Floor of a battery-powered hub worn on the back of a hand. Datum: its underside; x to the thumb, y along the fingers.

- Past x 35 it folds down 55° for 42 mm.
- Four brake cups, 22 mm across, feet at z 1.6: (-23, 68), (0, 68), (23, 68), and (18, 26) in the fold's plane. Each has a central M2 thread and a 2 mm hole 7.3 mm off axis; torque 0.16 N m.
- Two 3 mm axles: (3.5, 45), (23.5, 45); spools rest at z 9.6.
- Cell 18.6 x 69 mm along x, centre (-2.5, 19.5), 1.5 mm pads.
- Gear motor 12 x 10 mm, front at (-33, 47, 7.6); its cord drum has a 5 mm journal at x -42.
- Frame at z 17.9: (-14, 34), (13.5, 33.5), (14.2, 81.5), (-10.5, 81.5).
- Cover bosses at z 17.5: (-27, 34), (31, 33.5), (12.5, 93.5), (-7, 92), (31.1, 84.7); the last also carries the palm strap's arm.
- In the fold's plane, screwed from below: frame legs at (3, 26), (30, 18.3); cover at (36, 25).
- Rim, 1.8 mm thick, stands on the floor's edge.
- USB-C socket: y 84.5, z 8.7.
- Its port board at z 6.1: screws (-39.5, 75.5), (-36.5, 93.5), outer edge x -44.4. Push button 5 mm across: y 68, z 8.
- Cord eyelets, 2.4 mm: (33.3, 54.4), (-38.5, 44). Lead boots, 2.5 mm: (32.5, 58.5), and (9, 14) in the fold's plane.
- Lugs 14 mm wide, y 33 and 83; 80 N.
- 1,500 a year.

Nearly everything in the hub stands on this floor, so one PC-ABS moulding carries it all, and its ribs and posts rise along the mould's draw. The floor is 1.6 mm thick, which the cups' feet fix.

A peg beside each cup's screw stops it turning: 0.16 N m / 7.3 mm = 22 N, or 8 MPa in a 1.85 mm peg. The plain axles get pedestals that end at z 9.6 and so carry their spools too.

Three saddles hold the cell, which is sunk 0.3 mm into the floor. The walls at its ends have two buttresses each against a drop. Cover posts are hollow, so screws enter from below and the outside stays clean.

A bulkhead round the socket closes the hub behind the charging plug. Its hole needs the mould's one slide. Holes in the folded part lie across the draw and are drilled afterwards.

The model, in build123d:

```python
"""Lower shell."""

import math
from functools import cache
from build123d import *

DRAFT = 1
ARCH = [(-62, 14), (-38, 26), (-20, 30), (0, 31.3), (20, 29.7), (36, 25.7), (49, 20), (60, 11), (72, -4.5), (85, -25), (96, -46)]  # x, z
CROWN_Y, CROWN_R = 42, 520  # the top's curve from wrist to knuckles
FOLD_X, WING_ANGLE, WING_L, TIP_RISE = 35, 55, 42, 21  # the floor turns down behind the thumb, and up again, so that the wing tapers to its tip
WING = Location((FOLD_X, 0, 0), (0, WING_ANGLE, 0))
COVER_WALL, RIM_WALL, FLOOR = 1.8, 1.8, 1.6
SEAM, REVEAL, LEDGE, LEDGE_T, COVE = 0.15, 0.45, 1.5, 1.3, 1
RIM_TILT = (-9.5, -30, 0)  # its walls lean toward the thumb, between the top's direction and the wing's
RIM_AXES = Plane(Rot(*RIM_TILT).inverse())
RIM_PULL = RIM_AXES.z_dir
OUTLINE = [
    (-20, 7, 1.6, 0, 4.6, 3.4, 30, 4.5), (0, 7.5, 1.3, -0.2, 4.2, 3.2, 30, 3.5), (25, 9, 1.3, -0.2, 4.0, 3.0, 30, 3.5),
    (46, 10, 1.3, -0.2, 3.6, 2.6, 30, 4), (65, 11, 1.3, -0.2, 2.8, 2.0, 30, 3), (84, 12.2, 1.2, -0.1, 2.1, 1.3, 30, 1.2),
    (96, 13.9, 1.3, -0.1, 2.0, 1.0, 30, 1.2), (101.5, 19, 1.6, 0, 2.4, 1.0, 30, 1.2), (102.3, 26, 1.8, 0, 2.7, 1.0, 30, 1.2),
    (98.5, 30.7, 1.9, -0.1, 3.8, 1.5, 30, 2), (88, 31.7, 1.7, -0.2, 5.2, 2.2, 28, 4), (77, 32.3, 1.4, -0.2, 5.8, 2.6, 26, 5.5),
    (66, 33.8, 1.3, -0.2, 6.6, 3.0, 24, 6), (54.5, 38.7, 1.3, -0.2, 7.6, 3.2, 20, 4.5), (46.5, 46.2, 1.3, -0.2, 9.0, 3.4, 16, 3),
    (41, 56, 1.3, -0.2, 9.8, 3.6, 13, 2), (37.8, 70, 1.3, -0.2, 10.2, 3.8, 10, 1.2), (36.6, 86, 1.6, -0.2, 10.0, 3.8, 8, 1.2),
    (34.5, 95.8, 2.8, -0.2, 8.6, 3.0, 12, 1.2), (26.5, 100, 4.0, -0.1, 6.2, 1.8, 18, 2), (8, 99, 3.8, 0.1, 5.0, 1.2, 26, 1.8),
    (-14, 97, 3.5, 0.3, 4.6, 0.9, 30, 1.2), (-31.5, 94.5, 3.4, 0.8, 4.5, 0.2, 30, 1.2), (-39.5, 84.5, 3.2, 1.3, 4.3, -0.7, 30, 1.2),
    (-37.5, 65, 3.2, 1.4, 4.3, -0.8, 30, 1.2), (-34, 44, 3.2, 1.3, 4.3, -0.7, 30, 1.5),
    (-33.5, 22, 3.0, 1.0, 4.1, -0.3, 30, 2), (-31, 10.5, 2.4, 0.6, 4.2, 1.4, 30, 3.5),  # the rear corner on the little-finger side
]
CUP_H = 10
KEY_D = 2
KEY_R = 7.3
CUP_TOP = FLOOR + CUP_H
DISC_GAP = 0.2
DISC_T = 1.4
HUB_Z = 9.6
AXLE_D = 3
AXLE_Z = 4.5
SPOOL_Z = CUP_TOP + DISC_GAP + DISC_T
FLANGE_T = 0.9
DRUM_H = 2.7
LID_Z = SPOOL_Z + FLANGE_T + DRUM_H
CORD_Z = LID_Z - DRUM_H / 2
LID_T = 0.8
FRAME_Z = LID_Z + LID_T + 0.3
BOARD_T = 1
BRAKES = {"index": (23, 68), "middle": (0, 68), "ring": (-23, 68)}
SENSING = {"knuckle": (3.5, 45), "spread": (23.5, 45)}
THUMB_BRAKE = (18, 26)  # in the wing
FRAME_POSTS, WING_POSTS = [(-14, 34), (13.5, 33.5), (14.2, 81.5), (-10.5, 81.5)], [(3, 26), (30, 18.3)]
COVER_POSTS, WING_COVER_POST, POST_TOP = [(-27, 34), (31, 33.5), (12.5, 93.5), (-7, 92)], (36, 25), 17.5
BOSS_D, PILOT_D, CLEAR_D, HEAD_WELL = 4.5, 1.7, 2.4, 4.6  # for 2.2 thread-forming screws
SADDLE = Location((33.6, 51.3, 0), (0, 0, 75))
LEAD_HOLES = {"index": Location((32.5, 58.5, 0), (0, 0, 90)), "thumb": WING * Location((9, 14, 0), (0, 0, 90))}  # with the way that each boot points
CELL_D = 18.6
CELL_L = 69
CELL_X = -2.5
CELL_Y = 19.5
CELL_PAD = 1.5
CELL_SUNK = 0.3
BUTTRESS = 5.5
MOTOR_AT = (-33, 47, 7.6)
GEARBOX_L = 9
DRUM_R = 3
DRUM_L = 5.2
DRUM_AT = 2.9
DRUM_JOURNAL = 5
SHAFT_L = 10
PORT_BOARD = [(-44.4, 63), (-36, 63), (-36, 81), (-15, 81), (-15, 100.3), (-33, 100.3), (-41, 97), (-44.4, 91)]
PORT_POSTS, PORT_Z = [(-39.5, 75.5), (-36.5, 93.5)], 6.1
USB_Y, USB_Z, USB_WINDOW, USB_FLARE = 84.5, PORT_Z + BOARD_T + 1.6, (12.6, 7), 14.5  # clear for a USB-C plug
USB_HOLE, PORT_WALL, PORT_BAY = (9.4, 3.7, 0.5), 0.9, (18.6, 15)  # round the socket; the bay behind the rim's notch, wide and high
BUTTON_Y = 68
BUTTON_Z = PORT_Z + BOARD_T + 0.9
BUTTON_D = 5
BUTTON_TRAVEL = 0.8
BUTTON_BEAD = 2.7
MOUNT_LUGS = (33, 83)
LUG_W = 14
LUG_SHANK = 2
LUG_LIP = 2.5
STRAP_PLANE = Location((43, 91, 0), (0, 0, 28))
ARM_BOSS = -13.5
COVER_POSTS.append(tuple((STRAP_PLANE * Pos(ARM_BOSS, 0)).position)[:2])  # this one carries the arm
GROMMET_D = 2.5


def point(place, *p):
    """A point of a placed piece."""
    return (place * Pos(*p)).position


def turned(*profile):
    """A round body about z from (radius, z) corners."""
    return Solid.revolve(Face(Wire.make_polygon([(r, 0, z) for r, z in profile])), 360, Axis.Z)


def pin(d, tip, root, draft=DRAFT):
    """A round boss or core pin on the z axis: d across at its tip, growing toward its root."""
    return turned((0, tip), (d / 2, tip), (d / 2 + abs(root - tip) * math.tan(math.radians(draft)), root), (0, root))


def rib(x, y, tip, root, draft=DRAFT):
    """A rib or blade on the z axis: x by y at its tip, growing toward its root."""
    grow = 2 * abs(root - tip) * math.tan(math.radians(draft))
    return Solid.make_loft([Wire.make_rect(x, y, Plane.XY.offset(tip)), Wire.make_rect(x + grow, y + grow, Plane.XY.offset(root))], True)


def bore(d, start, end, sunk=0):
    """A drilled hole down the z axis, countersunk to a diameter if one is given."""
    mouth = [(sunk / 2, start), (d / 2, start - (sunk - d) / 2)] if sunk else [(d / 2, start)]
    return turned((0, start), *mouth, (d / 2, end), (0, end - 0.3 * d))


@cache
def arch():
    return Edge.make_spline([Vector(x, CROWN_Y, z) for x, z in ARCH])


def on_top(way, y):
    """The plane that touches the hub's top, so far along the arch from x = 0."""
    share = arch().param_at_point((0, CROWN_Y, dict(ARCH)[0])) + way / arch().length
    p, along = arch().position_at(share), arch().tangent_at(share)
    swing = math.asin((y - CROWN_Y) / (p.Z + CROWN_R))
    swung = lambda v: v.rotate(Axis.X, -math.degrees(swing))
    return Plane((p.X, y, (p.Z + CROWN_R) * math.cos(swing) - CROWN_R), swung(along), swung(Vector(-along.Z, 0, along.X)))


@cache
def under_floor(height):
    """All that lies lower than this above the hub's underside, in the main body and in the wing."""
    fold = FOLD_X + height * math.tan(math.radians(WING_ANGLE / 2))
    toe = point(WING, WING_L - height * math.tan(math.radians((WING_ANGLE + TIP_RISE) / 2)), 0, height)
    side = [(-90, height), (fold, height), (toe.X, toe.Z), (120, toe.Z + (120 - toe.X) * math.tan(math.radians(TIP_RISE))), (120, -120), (-90, -120)]
    return Solid.extrude(Face(Wire.make_polygon([(x, -30, z) for x, z in side])), (0, 170, 0))


@cache
def rails():
    """Closed curves round the hub, one for each corner of the rim's section and of its neighbours' edges."""
    rows, marks = OUTLINE + OUTLINE[:1], [0]
    for a, b in zip(rows, rows[1:]):
        marks.append(marks[-1] + math.dist(a[:2], b[:2]))
    plan = Edge.make_spline([Vector(*r[:2]) for r in OUTLINE], periodic=True, parameters=marks).geom_adaptor()
    halfway = lambda k: [sum(w * OUTLINE[(k + i) % len(OUTLINE)][n] for i, w in ((-1, -1), (0, 9), (1, 9), (2, -1))) / 16 for n in range(2, 8)]
    sizes = [s for k, row in enumerate(OUTLINE) for s in (row[2:], halfway(k))]
    steps = [a + (b - a) * k / 2 for a, b in zip(marks, marks[1:]) for k in range(2)]
    corners = []
    for t, (land, rise, wide, drop, lean, flare) in zip(steps, sizes):
        top = on_top(*plan.Value(t).Coord()[:2])
        along = (top.x_dir * plan.DN(t, 1).X() + top.y_dir * plan.DN(t, 1).Y()).normalized()
        out = along.cross(top.z_dir)
        at = lambda o, deep: top.origin + out * o - top.z_dir * deep
        up = Vector(math.tan(math.radians(lean)), RIM_PULL.Y / RIM_PULL.Z, 1).normalized()
        side = along.cross(up).normalized()
        down = (side * math.tan(math.radians(flare)) - up) * 44
        shoulder = at(wide, drop)
        inside = shoulder - side * RIM_WALL + down.normalized() * max(1.4, 2.4 - drop)
        under_ledge = at(-LEDGE, COVER_WALL) - RIM_PULL * LEDGE_T / RIM_PULL.dot(top.z_dir)
        to_wall, to_roof = down.normalized() * COVE, (under_ledge - inside).normalized() * COVE
        corners.append({
            "seam": at(REVEAL, 0), "land": at(land, -rise), "shoulder": shoulder, "foot": shoulder + down, "inner foot": inside + down,
            "cove foot": inside + to_wall, "cove": inside + (to_wall + to_roof) * 0.27, "cove top": inside + to_roof,
            "clear shoulder": inside - side * SEAM, "clear foot": inside - side * SEAM + down, "under ledge": under_ledge,
            "ledge": at(-LEDGE, COVER_WALL), "seat": at(SEAM - 0.5, COVER_WALL),
            "over edge": at(0.5, -COVER_WALL), "under edge": at(-1, 2 * COVER_WALL), "beside edge": at(1.5, COVER_WALL),
            "sole top": shoulder - side * 0.3, "sole": shoulder - side * 0.3 + down, "beside sole": shoulder + side * 0.7 + down / 2,
            "mid ledge": at(-0.4, COVER_WALL + 0.2), "mid shoulder": (shoulder + inside) / 2, "mid foot": (shoulder + inside) / 2 + down,
        })
    return {name: Edge.make_spline([c[name] for c in corners], periodic=True, parameters=steps + marks[-1:]) for name in corners[0]}


def band(*names):
    """One face through two rails, or a round one through three."""
    curves = [rails()[name] for name in names]
    return Face.make_surface_from_curves(*curves) if len(curves) == 2 else Shell.make_loft([Wire([curve]) for curve in curves]).face()


def ring(*names):
    """The solid ring that these rails bound; the cove is the middle of a rounded corner."""
    loop = [*names, names[0]]
    corners = [k for k, name in enumerate(loop) if name != "cove"]
    return Solid(Shell([band(*loop[a:b + 1]) for a, b in zip(corners, corners[1:])])).fix()


def island(shape):
    """What a ring has cut out of a wider plate."""
    return min(shape.solids(), key=lambda s: s.bounding_box(optimal=False).diagonal)


def floor_body():
    return island(under_floor(FLOOR) - under_floor(0) - ring("sole top", "sole", "beside sole"))


CHANNELS = {**{name: Pos(*at) for name, at in BRAKES.items()}, "thumb": WING * Pos(*THUMB_BRAKE), **{name: Pos(*at) for name, at in SENSING.items()}}
LEADS_TOWARD = {"index": -15, "middle": 220, "ring": 235, "thumb": 130}  # the way each cup's lead slot faces
CUPS = {name: CHANNELS[name] * Rot(0, 0, turn) for name, turn in LEADS_TOWARD.items()}
FRAME_SCREWS = [Pos(*at) for at in FRAME_POSTS] + [WING * Pos(*at) for at in WING_POSTS]
FLOOR_SCREWS = FRAME_SCREWS[-2:]
UPSIDE_DOWN = Rot(180, 0, 0)
CELL_PLACE = Location((CELL_X, CELL_Y, FLOOR - CELL_SUNK + CELL_D / 2), (0, 90, 0))
MOTOR_PLACE = Location(Plane(MOTOR_AT, (0, 1, 0), (-1, 0, 0)))
EYELET_D = 2.4
FLOOR_EYES = {"spread": Pos(33.3, 54.4) * UPSIDE_DOWN, "strap": Pos(MOTOR_AT[0] - DRUM_AT - DRUM_L / 2, MOTOR_AT[1] - DRUM_R) * UPSIDE_DOWN}


def usb_notch(less=0):
    return Pos(PORT_BOARD[0][0] - 12, USB_Y) * rib(28, USB_WINDOW[0] - 2 * less, USB_Z + USB_WINDOW[1] / 2 - less, 0, USB_FLARE)


def cover_post(depth=0):
    """A hollow post of the lower shell that takes a screw's head; with depth, its skin is left off."""
    return pin(HEAD_WELL + 2.2 - 2 * depth, POST_TOP - depth, 0)


def frame_post(depth=0):
    return pin(BOSS_D - 2 * depth, FRAME_Z - 12 * depth, 0)


def pedestal(depth=0):
    """It carries the axle of a spool that has no brake."""
    return pin(6.4 - 2 * depth, HUB_Z - 10 * depth, 0)


def head_well():
    return pin(HEAD_WELL, POST_TOP - FLOOR, -1) + pin(CLEAR_D, POST_TOP + 1, 0, 0)


def post_core():
    return pin(2.6, FRAME_Z - 7.2, -1, 0.7)


def countersunk(place):
    """A hole from under the floor, for ISO 7046 M2 and ISO 7050 ST2.2."""
    return place * UPSIDE_DOWN, CLEAR_D, 0, -FLOOR - 1, 4


def buttress():
    """It backs a wall at the cell's end, toward +x."""
    top, foot = Plane((0.3, 0, 12.5)), Plane((0.75 * BUTTRESS, 0, -5))
    return Solid.make_loft([Wire.make_rect(1, 1, top), Wire.make_rect(1.5 * BUTTRESS, 1.4, foot)], True) & rib(2 * BUTTRESS, 4, 14, -6, 0.5)


def usb_hole():
    with BuildPart() as hole:
        with BuildSketch(Plane.YZ.offset(PORT_BOARD[0][0])), Locations((USB_Y, USB_Z)):
            RectangleRounded(*USB_HOLE)
        extrude(amount=-30, taper=-0.6)
    return hole.part


def port_wall():
    """A bulkhead with two cheeks shuts the hub behind the rim's notch; only the socket's shell passes through it."""
    (width, top), reach = PORT_BAY, 13
    rim, hole = ring("clear shoulder", "clear foot", "foot", "shoulder") - usb_notch(SEAM), usb_hole()
    with BuildPart() as wall:
        with Locations((PORT_BOARD[0][0] - 0.3 - reach / 2, USB_Y)):
            add(rib(reach, width + 2 * PORT_WALL + 0.3, top, 1, 0.6))
            add(Pos(-PORT_WALL - 0.15, 0) * rib(reach, width, 0, top + 1, 0.6), mode=Mode.SUBTRACT)
        add(rim, mode=Mode.SUBTRACT)
        add(hole, mode=Mode.SUBTRACT)
    return wall.solids().sort_by(SortBy.VOLUME)[-1]


def shell_ribs():
    """All that stands on the floor."""
    motor_x, motor_y, motor_z = MOTOR_AT
    peg, wing_peg = Pos(-KEY_R, 0) * pin(KEY_D - 0.15, FLOOR + 1.6, 1), CUPS["thumb"] * Pos(-KEY_R, 0, FLOOR + 0.1)
    upright = Pos(0, 0, -3) * Solid.extrude(wing_peg * Face(Wire.make_circle(KEY_D / 2)), (0, 0, 8))
    with BuildPart() as ribs:
        # cradles for the cell and the motor
        with Locations(*[(x, CELL_Y) for x in (-24, 0, 22)]):
            add(rib(1.1, CELL_D - 1, 6, 1))
        with Locations(*[(motor_x + x, motor_y) for x in (4, 19)]):
            add(rib(1.2, 15, motor_z + 2, 1))
        with Locations((motor_x + 12, motor_y)):
            add(rib(30, 12.04, motor_z - 5, 14, 0.5), mode=Mode.SUBTRACT)
        with Locations(*[(motor_x - 0.7, motor_y + y) for y in (-4.4, 4.4)]):
            add(rib(1.1, 3.4, motor_z, 1))
        with Locations(*[(motor_x + GEARBOX_L + 0.7, motor_y + y) for y in (-6.1, 6.1)]):  # behind the gearbox's corners: the encoder stands free
            add(rib(1.1, 2.4, motor_z - 3.7, 1))
        with Locations((motor_x - SHAFT_L + 0.8, motor_y)):  # the drum's outer bearing, which also keeps it on its shaft
            add(rib(1.2, DRUM_JOURNAL + 4, motor_z - 0.3, 1))
        with Locations(MOTOR_PLACE):
            add(pin(DRUM_JOURNAL + 0.2, DRUM_AT, SHAFT_L + 1, 0), mode=Mode.SUBTRACT)
        with Locations((PORT_BOARD[0][0] - BUTTON_TRAVEL - BUTTON_BEAD - 0.7, BUTTON_Y, BUTTON_Z)):  # it keeps the button from tipping in the slanted rim
            add(rib(1.2, BUTTON_D + 3, -0.3, 1 - BUTTON_Z))
            Cylinder(BUTTON_D / 2, 3, rotation=(0, 90, 180), mode=Mode.SUBTRACT)
        with Locations(*[Pos(CELL_X, CELL_Y) * Rot(0, 0, turn) * Pos(CELL_L / 2 + CELL_PAD + 0.2, 0) for turn in (0, 180)]):
            add([rib(1.1, 10, 13, 1, 0.5), *(Pos(0, y) * buttress() for y in (-2.7, 2.7))])
        add(under_floor(1), mode=Mode.SUBTRACT)
        with Locations(SADDLE):
            add(rib(1.4, 4.2, CORD_Z + 0.5, 1))
            add(rib(4, 1.4, CORD_Z - 1.4, CORD_Z + 1, 10), mode=Mode.SUBTRACT)
        for spots, post in ((COVER_POSTS, cover_post()), (FRAME_POSTS, frame_post()), (SENSING.values(), pedestal()),
                            (PORT_POSTS, pin(BOSS_D, PORT_Z, 1))):
            with Locations(*spots):
                add(post)
        add([*(CUPS[name] * peg for name in BRAKES), CUPS["thumb"] * peg & upright])  # they keep the cups from turning
    return ribs.part


def shell_hollows():
    """All that is sunk into the floor and its posts."""
    through = 2 * FLOOR + 0.2
    with BuildPart() as hollows:
        with Locations(CELL_PLACE):
            Cylinder(CELL_D / 2 + 0.02, CELL_L + 1, rotation=(0, 0, 180))
        with Locations(LEAD_HOLES["index"]):
            Cylinder(GROMMET_D / 2, through)
        with Locations(*FLOOR_EYES.values()):
            Cylinder(EYELET_D / 2 + 0.05, through)
        slot = LUG_SHANK + LUG_LIP + 0.4
        with Locations(*[(0, y + slot / 2) for y in MOUNT_LUGS]):
            Box(LUG_W + 0.4, slot, through)
        with Locations(*COVER_POSTS):
            add(head_well())
        with Locations(*FRAME_POSTS):
            add([pin(PILOT_D, FRAME_Z - 6.1, FRAME_Z, 0.5), post_core()])
        with Locations(*SENSING.values()):
            add([pin(AXLE_D + 0.1, AXLE_Z, CUP_TOP, 0), pin(3.6, AXLE_Z - 1.2, -1)])
        with Locations(*PORT_POSTS):
            add(pin(PILOT_D, -1, PORT_Z, 0.5))
        add([place * bore(*sizes) for place, *sizes in (countersunk(CUPS[name]) for name in BRAKES)])
    return hollows.part


def shell_moulding():
    body, ribs, bulkhead, hollows = floor_body(), shell_ribs(), port_wall(), shell_hollows()
    with BuildPart() as shell:
        add(body)
        add(ribs)
        add(bulkhead)
        add(hollows, mode=Mode.SUBTRACT)
    return shell.part


def wing_holes():
    return [*map(countersunk, (CUPS["thumb"], *FLOOR_SCREWS)), (WING * Pos(*WING_COVER_POST) * UPSIDE_DOWN, 5, 0, -FLOOR - 2),
            (LEAD_HOLES["thumb"] * UPSIDE_DOWN, GROMMET_D, 0, -FLOOR - 1)]


moulding = shell_moulding()
holes = wing_holes()

with BuildPart() as piece:
    add(moulding)
    add([place * bore(*sizes) for place, *sizes in holes], mode=Mode.SUBTRACT)

result = piece.part
```
